- Stationary axle for the 50 mm wheel of a small robot; the wheel turns on it.
- Datum: the wheel's centre plane, x along the axle.
- Wheel bearings: bore 6.35, in pairs at x -8.3 to -1.9 and 24.7 to 31.1.
- Plastic frame: 6.5 mm bore, closed at x 34.4 and open toward -x. A plug shuts the open end at x -17.
- An M4 grub screw presses on the axle at x -13.2.
- Worst load: 75 N upward on the wheel. The frame supports the axle on both sides, about 46 mm apart between the supports' centres.
- For a tyre change, the axle must be drawn out toward -x with hand tools, from a bore that leaves nothing to grip. It comes out through a gate in the housing round the frame, whose outside is at x -47.5.
- Dry, dusty rooms; 40 a year.

Four bearings must slide over the axle yet sit closely, so the diameter is 6.34 mm, 0.01 under their bore. Rod as drawn does not hold that reliably, so it is ground.

Strength leaves room for a light metal. Even with all 75 N at the middle of the 46 mm span, bending is 75 x 46 / 4 = 863 N mm, or 34 MPa. Aluminium 6061-T6 carries that easily.

The space between the bore's end and the plug is 51.4 mm; a length of 51 leaves 0.4 for the scatter of a plastic frame. Both ends have a 0.5 mm chamfer, which leads the axle through the bearings.

The end toward the plug has an M3 thread, 6 mm deep. Once the plug is out, an M3 screw at least 40 mm long, turned into it, becomes a handle to pull the axle by. The rod is sawn, faced and chamfered in a collet, tapped at that end, and ground last.

The model, in build123d:

```python
"""Axle, along z: z = 0 is the end toward the plug, at the brief's x -16.6, and +z is its +x."""

from build123d import *

UP = (Align.CENTER, Align.CENTER, Align.MIN)
AXLE_D = 6.35
AXLE_L = 51
AXLE_CHAMFER = 0.5
AXLE_FIT_D = AXLE_D - 0.01  # slides through the bearings
PULLER_D, PULLER_L, PULLER_CORE, PULLER_DEPTH = 3, 6, 2.5, 8  # the thread by which a screw draws the axle out


def turned(profile):
    """A solid of revolution about Z, from (radius, height) corners."""
    with BuildPart() as body:
        with BuildSketch(Plane.XZ):
            Polygon(*profile, align=None)
        revolve(axis=Axis.Z)
    return body.part


with BuildPart() as axle:
    Cylinder(AXLE_FIT_D / 2, AXLE_L, align=UP)
    chamfer(axle.edges().filter_by(GeomType.CIRCLE), AXLE_CHAMFER)
    add(turned([(0, 0), (PULLER_D / 2, 0), (PULLER_D / 2, PULLER_L), (PULLER_CORE / 2, PULLER_L), (PULLER_CORE / 2, PULLER_DEPTH), (0, PULLER_DEPTH + 0.3 * PULLER_CORE)]), mode=Mode.SUBTRACT)

result = axle.part
```
